- A conveyor's idler shaft is set by two jack screws, one on each side of the frame. This part anchors one of them; 400 a year.
- The frame's outer face has two slots, 40 mm apart, that take M6 hammer nuts. The part may sit anywhere along them.
- The jack is an M6 hexagon-head screw, 45 mm long and 10 across flats. It lies parallel to the slots and midway between them, with its head on the side away from the idler.
- Its tip pushes on the end of a 10 mm plate that lies flat on the frame's face. The plate needs 30 mm of travel.
- Worst case: the return belt jams. The drive's 1,060 N is 720 N before the curve, and acts in both runs at the idler. The curve draws on the belt's outer edge, and the straight to the idler is too short to even that out surely, so the outer block may take nearly all of it: allow 1,440 N on one block, along the slots and away from the idler.
- No part may stand more than 60 mm from the frame.
- Dry, dusty hall.

The block has to hold a screw close to the frame without slipping along it. It is a 60 mm length of 15 x 15 aluminium bar with three holes: it is sawn, counterbored, tapped and anodised.

The jack's thread runs through the middle, 7.5 mm from the frame. The screw's head is 11.5 mm across its corners, so it turns with 1.7 mm to spare, and the tip still meets the 10 mm plate.

The block is 15 mm long because 45 − 30 = 15: a longer one would take travel from the screw. But the screw's thread may stop 3 mm short of its head, and a block tapped from end to end would then give only 27 mm of the 30. So the jack's hole is opened to 6.6 mm, 3 mm deep, at the head's end, and the block is fitted with that end away from the idler. That still gives the M6 thread 12 mm, two diameters, in aluminium.

Two M6 screws, 40 mm apart, clamp it to both slots. At a friction of 0.15 each needs 1,440 / 0.15 / 2 = 4.8 kN, about half of what an M6 screw of class 8.8 is tightened to. The jack's small height keeps the tipping moment to 1,440 x 7.5 = 10.8 N m.

Counterbores 11 mm wide and 7 deep sink the screw heads, and leave 2 mm of metal on either side.

The model, in build123d:

```python
"""Adjuster block."""

from build123d import *

CLEAR = {4: 4.5, 5: 5.5, 6: 6.6, 8: 9}
SLOT_Z = 20
BLOCK_L = 15
BLOCK_H = 60
BLOCK_T = 15
BLOCK_BORE = 11
BLOCK_SUNK = 7
JACK_RELIEF = 3  # the jack's thread may stop so far short of its head
LOW = (Align.CENTER, Align.CENTER, Align.MIN)

with BuildPart() as block:
    Box(BLOCK_L, BLOCK_H, BLOCK_T, align=LOW)
    with Locations((0, SLOT_Z, BLOCK_T), (0, -SLOT_Z, BLOCK_T)):
        CounterBoreHole(CLEAR[6] / 2, BLOCK_BORE / 2, BLOCK_SUNK)
    with Locations(Location((BLOCK_L / 2, 0, BLOCK_T / 2), (0, 90, 0))):  # from the head's end
        CounterBoreHole(6 / 2, CLEAR[6] / 2, JACK_RELIEF)

result = block.part
```
